This is the turning core of a fishing reel's handle knob. It joins a foam grip to two ball bearings on a fixed 6 mm spindle.

Datum: the crank arm's outer face. A fixed ring nut, 9.5 mm across, stands on it up to 2 mm. The bearings are 6 x 10 x 3, at 2.3 to 5.3 mm and 34 to 37 mm. A screw and a 7 mm washer above the outer one reach 40 mm. The grip has a 14.1 mm bore, is bonded on and covers 25.5 to 54 mm. An end cap seats at 54 mm with an M12 x 1 stub 9.6 mm long.

The hand pushes sideways with 150 N at 42 mm. Fingers also close round the part between arm and grip, so it should be slim there. Salt spray; 1,200 a year.

All the features are round and share one axis, so the stem is turned from 16 mm bar in 6061-T6 and anodised.

The bearings go in from opposite ends. An 8 mm bore between their 9.99 mm seats leaves shoulders that touch the outer rings only, and clears the spindle by 1 mm. Beyond the outer seat the bore opens to 11 mm to let the bearing in, then to the M12 thread. The wall there is 1 mm.

The foot is 12 mm across and starts 1.2 mm from the arm, so it shrouds the top of the nut without rubbing.

Between foot and grip the stem narrows to 10.2 mm for the fingers, with a 1.1 mm wall. The inner bearing carries only about 31 N, so the neck bends at under 10 MPa. It then flares to a 15.6 mm shoulder, which the grip sits on. The core above it is 14 mm.

The part in FreeCAD (millimetres):

```python
"""Knob stem. z points away from the crank arm, and z = 0 is 1 mm off the arm's outer face."""

import math

import FreeCAD as App
import Part
from FreeCAD import Vector

KNOB_LOW = 1.3
GRIP_Z = 24.5
GRIP_H = 28.5
CORE_D = 14
KNOB_SEAT = 33
KNOB_THREAD = 10.5
KNOB_BEARING = (6, 10, 3)
KNOB_FIT = KNOB_BEARING[1] - 0.01


def rod(d, z0, z1):
    return Part.makeCylinder(d / 2, z1 - z0, Vector(0, 0, z0))


top = GRIP_Z + GRIP_H

# hollow 3 mm arc that flares out to the grip's shoulder
arc_r = 3
arc_start = Vector(5.1, 0, GRIP_Z - 3.2)
arc_end = Vector(7.8, 0, GRIP_Z - 0.3)
chord = arc_end - arc_start
sag = arc_r - math.sqrt(arc_r**2 - (chord.Length / 2) ** 2)
inward = Vector(-chord.z, 0, chord.x).normalize()
arc_mid = (arc_start + arc_end) * 0.5 + inward * sag

lower = Part.makePolygon([
    Vector(0, 0, 0.2),
    Vector(5.6, 0, 0.2),
    Vector(6, 0, 0.6),
    Vector(6, 0, 5),
    Vector(5.1, 0, 6.5),
    arc_start,
])
flare = Part.Arc(arc_start, arc_mid, arc_end).toShape()
upper = Part.makePolygon([
    arc_end,
    Vector(7.8, 0, GRIP_Z),
    Vector(CORE_D / 2, 0, GRIP_Z),
    Vector(CORE_D / 2, 0, top),
    Vector(0, 0, top),
    Vector(0, 0, 0.2),
])
profile = Part.Face(Part.Wire(lower.Edges + [flare] + upper.Edges))
stem = profile.revolve(Vector(0, 0, 0), Vector(0, 0, 1), 360)

# bearing seats and the cap's M12 x 1 thread
stem = (
    stem.cut(rod(8, 0, top))
    .cut(rod(KNOB_FIT, 0, KNOB_LOW + KNOB_BEARING[2]))
    .cut(rod(KNOB_FIT, KNOB_SEAT, top))
    .cut(rod(11, KNOB_SEAT + 4, top))
    .cut(rod(12, top - KNOB_THREAD, top))
)

result = stem
Part.show(result)
```
